This insulating core carries a small motor's three copper commutator segments on a 2.0 mm shaft. Heights count from the face that meets the rotor's insulator, which has three notches there, 1.3 mm wide and 0.9 deep, 120° apart.

The segments, centred on those notches, are 0.4 mm thick with an inner radius of 2.25 mm, and reach from 3.1 to 8.7 mm. At 3.1 mm each turns outward as a 1.2 mm wide strip, then forward at 5.15 mm radius as a hook, which is squeezed shut on its wires at 2.0 mm height and joined hot. A ring that shuts the segments in has three claws between the strips, 1.6 mm wide, from 3.2 to 4.8 mm radius and from 2.3 to 3.5 mm height. An oil washer sits at 8.8 mm. Speeds reach 15,000 rpm; a million a year.

The hot joints settle the material: a thermoplastic would soften under the hooks, so the sleeve is compression moulded in bakelite. Being brittle, bakelite won't bear a press fit. The bore is therefore 2.04 mm and bonded to the shaft, and three dogs, 1.2 mm wide and 0.8 high, take the torque and clock the commutator to the teeth.

The seat for the segments has 0.5° of draft, and the wedge that this leaves under the copper is the bond line. Ribs 0.25 mm wide stand between the segments, only 0.2 mm high, so that they keep them apart but stay below the track.

A flange, 9.6 mm across and 0.8 thick, backs the outward strips, with shallow lugs between them. Behind each hook a pad reaches out to 5.15 mm radius. Without it, the force that closes the hook would bend the strip. Three notches, 1.8 mm wide, go right through the flange for the ring's claws. The mould parts at the flange.

The model, in build123d:

```python
"""Commutator sleeve. Carries the segments; z = 0 is the face that meets the rear insulator."""

from build123d import *

LEAD_IN = 0.3
CAN_D = 24.2
CAN_WALL = 0.6
CAN_R = CAN_D / 2
BORE_R = CAN_R - CAN_WALL
MAGNET_Z = 3.0
MAGNET_L = 18.0
MAGNET_T = 2.65
BOND_LINE = 0.05
TEETH = 3
AIR_GAP = 0.4
SHEET_T, SHEETS = 0.5, 26
CORE_R = BORE_R - BOND_LINE - MAGNET_T - AIR_GAP
CORE_L = SHEETS * SHEET_T
CORE_Z = MAGNET_Z + (MAGNET_L - CORE_L) / 2
SLOT_ANGLE = 180 / TEETH
COLLAR_D = 4.2
COLLAR_H = 1.6
DOG_W = 1.2
DOG_H = 0.8
TRACK_D = 5.2
TRACK_END_Z = 28.8
SEGMENT_T = 0.4
SKIM = 0.05
TAIL_W = 1.2
TAIL_BEND_R = 0.35
FLANGE_R, FLANGE_Z, FLANGE_T, RISER_PLAY = 4.8, 22.4, 0.8, 0.2
ANVIL_Z = 21.7  # front of the pads that back the hooks
SLEEVE_BORE = 2.04  # bonded, as the thermoset bears no press fit
SLEEVE_NOSE, SEAT_DRAFT, RIB_W, RIB_H = 0.1, 0.5, 0.25, 0.2
CLAW_W = 1.6
CLAW_ROOT_R = 3.2
CLAW_PLAY = 0.2
SEGMENT_R = TRACK_D / 2 + SKIM
SLEEVE_R = SEGMENT_R - SEGMENT_T
SLEEVE_Z = CORE_Z + CORE_L + COLLAR_H
RISER_Z = FLANGE_Z + FLANGE_T
RING_Z = RISER_Z + SEGMENT_T
SLEEVE_END_Z = TRACK_END_Z + SLEEVE_NOSE
TAIL_R = FLANGE_R + TAIL_BEND_R
ON_BASE = (Align.CENTER, Align.CENTER, Align.MIN)
OUTWARD = (Align.MIN, Align.CENTER)

with BuildPart() as sleeve:
    # neck, flange, and the segments' seat, whose draft is their bond line
    with BuildSketch(Plane.XY.offset(RISER_Z - SLEEVE_Z)) as seat:
        Circle(SLEEVE_R)
    extrude(amount=SLEEVE_END_Z - RISER_Z, taper=SEAT_DRAFT)
    extrude(seat.sketch, SLEEVE_Z - RISER_Z, taper=SEAT_DRAFT)
    with Locations((0, 0, FLANGE_Z - SLEEVE_Z)):
        Cylinder(FLANGE_R, FLANGE_T, align=ON_BASE)
    # lugs between the segments' risers
    with BuildSketch(Plane.XY.offset(RISER_Z - SLEEVE_Z)):
        Circle(FLANGE_R)
        with PolarLocations(0, TEETH, SLOT_ANGLE):
            Rectangle(CORE_R, TAIL_W + RISER_PLAY, align=OUTWARD, mode=Mode.SUBTRACT)
    extrude(amount=SEGMENT_T)
    # notches for the ring's claws
    with BuildSketch(Plane.XY.offset(FLANGE_Z - SLEEVE_Z)):
        with PolarLocations(CLAW_ROOT_R - CLAW_PLAY / 2, TEETH):
            Rectangle(FLANGE_R, CLAW_W + CLAW_PLAY, align=OUTWARD)
    extrude(amount=FLANGE_T + SEGMENT_T, mode=Mode.SUBTRACT)
    # pads that take the electrode's force on the hooks
    with BuildSketch(Plane.XY.offset(ANVIL_Z - SLEEVE_Z)):
        with PolarLocations(0, TEETH, SLOT_ANGLE):
            Rectangle(TAIL_R, TAIL_W, align=OUTWARD)
    extrude(amount=RISER_Z - TAIL_BEND_R - ANVIL_Z)
    # ribs that keep the segments apart, below the track
    with BuildSketch(Plane.XY.offset(RING_Z - SLEEVE_Z)):
        with PolarLocations(0, TEETH):
            Rectangle(SLEEVE_R + RIB_H, RIB_W, align=OUTWARD)
    extrude(amount=TRACK_END_Z - RING_Z)
    # dogs
    with BuildSketch():
        with PolarLocations(0, TEETH, SLOT_ANGLE):
            Rectangle(COLLAR_D, DOG_W, align=OUTWARD)
        Circle(SLEEVE_R, mode=Mode.INTERSECT)
    extrude(amount=-DOG_H)
    Hole(SLEEVE_BORE / 2)
    with Locations((0, 0, -DOG_H)):
        Cone(SLEEVE_BORE / 2 + LEAD_IN, SLEEVE_BORE / 2, LEAD_IN, align=ON_BASE, mode=Mode.SUBTRACT)

result = sleeve.part
```
